At the top of our pool cleaner the hose tube has to turn freely, yet come off by hand to clear a blockage. I need the piece that holds it down. Heights are from the casing's shoulder.

A 47 mm spigot rises to 11.5. It has four ASA spring fingers, 10.6 mm wide round the curve, 1.2 thick and 10.7 long, each with a bead 0.7 mm proud at height 9.7, which is 9.1 from the finger's root. On the spigot lies a washer, 46 × 0.8, and on that the tube's flange, 46 × 2.5. The tube above is 41.2 mm in diameter.

It should push on with one hand, hold 45 N when the cleaner is lifted by the hose, and let go below 100 N. Hands will be wet. A well about 58 mm across surrounds it, and another part turns above height 17.7. Pool water and sun; 15,000 a year.

The fingers already do the springing, so this can be a plain stiff ring. I mould it in UV-stabilised acetal, which slides on the turning tube without grease and lets its own small inner bead strip off the core.

The bore is 47.2 mm and opens into a groove at the fingers' beads. Each finger is a curved strip, with a second moment of 10.6 × 1.2³ / 12 = 1.5 mm⁴ and 0.4 more for its curve, 1.9 in all. To pass, it bends by 0.6 mm, which takes 3 × 2200 × 1.9 × 0.6 / 9.1³ = 10 N, or 40 N for the four. A gentle lead-in of 16° at the foot makes that about 20 N to push on. The groove's lower flank decides the pull-off. At 62° it would take 40 × tan(62° + 11° of friction) = 130 N, which is 30 N above the limit. So the flank starts 0.63 mm below the groove's widest point and stands at 50°. Pulling off then takes 40 × tan(50° + 11°) = 72 N, which is above the lifting load and below the limit, but depends on friction and has to be tested.

A lip 2.5 mm thick covers the flange with 0.3 mm of end play, and clears the tube by 0.25 mm on the diameter. Outside, 72 small ribs give wet fingers a hold to steady it, within the 58 mm well. The foot, 53.2 mm across against 53.1 over the ribs, is no ledge to pull by: the collar comes off by pulling the tube, whose flange lifts it by the lip.

CAD program (CadQuery, mm):

```python
"""Swivel collar. It snaps over the spigot's fingers with 20 N, and pulls off with about 72 N.

Z is the height above the pool floor; the casing's shoulder, from which the brief measures, is at 157.5.
"""

import math
import cadquery as cq

WALL = 2.5
DRAFT = 0.6
PLAY = 0.25
END_PLAY = 0.3
SPIGOT_R = 23.5
SPIGOT_FOOT = 157.5
SPIGOT_TOP = 169
SNAP_AT = 167.2
BARB = 0.6
COLLAR_R, COLLAR_FOOT, COLLAR_RIBS = 26, SPIGOT_FOOT, 72
WASHER_T = 0.8
TUBE_FOOT = SPIGOT_TOP + WASHER_T
COLLAR_TOP = TUBE_FOOT + 2 * WALL + END_PLAY
TUBE_R = 20
TUBE_TOP = 229


def slope(run, degrees=DRAFT):
    return abs(run) * math.tan(math.radians(degrees))


def polar(at, radius, degrees):
    return (at[0] + radius * math.cos(math.radians(degrees)), at[1] + radius * math.sin(math.radians(degrees)))


def turned(points):
    """A section (radius, height) revolved about the Z axis."""
    return cq.Workplane("XZ").polyline(points).close().revolve(360, (0, 0, 0), (0, 1, 0))


def tube_radius(z):
    return TUBE_R + slope(TUBE_TOP - z)


def ribbed(z, r):
    steps = [(0, r), (0.2, r + 0.55), (0.5, r + 0.55), (0.7, r)]
    points = [(*polar((0, 0), radius, 360 * (k + f) / COLLAR_RIBS), z) for k in range(COLLAR_RIBS) for f, radius in steps]
    return cq.Wire.makePolygon([cq.Vector(*p) for p in points], close=True)


bore, lip = SPIGOT_R + BARB + 0.25, COLLAR_TOP - WALL
rim_r, rim_top = COLLAR_R + 0.6, COLLAR_FOOT + 1.6

ribs = cq.Solid.makeLoft([ribbed(rim_top, COLLAR_R), ribbed(COLLAR_TOP, COLLAR_R - 0.4)], True)
rim = turned([(0, COLLAR_FOOT), (rim_r + slope(rim_top - COLLAR_FOOT), COLLAR_FOOT), (rim_r, rim_top), (0, rim_top)])

# the groove's lower flank, from 0.63 below SNAP_AT, stands at 50 degrees; a steeper one holds too fast
cavity = turned([
    (0, COLLAR_FOOT),
    (bore + 0.1, COLLAR_FOOT),
    (SPIGOT_R + 0.1, COLLAR_FOOT + 3),
    (SPIGOT_R + 0.1, SNAP_AT - 0.63),
    (bore, SNAP_AT),
    (bore - 0.05, SNAP_AT + 1),
    (SPIGOT_R + 0.1, SPIGOT_TOP + WASHER_T),
    (SPIGOT_R, lip),
    (tube_radius(lip) + PLAY / 2, lip),
    (tube_radius(lip) + PLAY / 2, COLLAR_TOP),
    (0, COLLAR_TOP),
])

result = cq.Workplane(obj=ribs).union(rim).cut(cavity)
```
